- Fills the open seam of a robot's elbow joint, so that dirt and fingernails stay out. A lip seal further in does the real sealing.
- Datum: joint axis and the face of the link's port.
- The seam is 1 mm wide, between that port face and a housing of 75 mm diameter that turns against it.
- A spigot of 65.96 mm reaches 0.7 mm into the seam from the port, and stands still with it.
- The port's face is 72.6 mm across. A rubber band round its neck, over 75 mm outside, ends 0.1 mm short of that face.
- Speed up to 180°/s, both ways; no load, no lubricant.
- It must not brake the joint, as contact with people is sensed by motor current.
- Splashes and classroom dust. 2,000 a year.

Anything squeezed in this seam would drag, and the drag would look like a touch. So the ring lies loose: 0.8 mm thick in a gap of 1 mm, with 0.2 mm left over.

Its bore of 66.3 mm clears the spigot by 0.17 mm all round, which is enough to centre it. The outside is 74.6 mm, 0.2 mm inside the housing's skin. It overhangs the port's face by 1 mm all round, but the rubber band behind it reaches further out, so no edge stands out to catch a sleeve.

If it does touch, it rubs at 0.037 × 3.14 = 0.12 m/s at most. PET slides dry at that speed, and takes up too little water to swell into the gap. The shape is a flat ring, so a steel-rule die cuts it from sheet.

The model, in CadQuery:

```python
"""Medium sliding ring."""

import cadquery as cq

SLIDE_T = 0.8

d = 75  # housing
spigot_d = d - 9

result = (
    cq.Workplane("XY")
    .circle((d - 0.4) / 2)
    .circle((spigot_d + 0.3) / 2)
    .extrude(SLIDE_T)
)
```
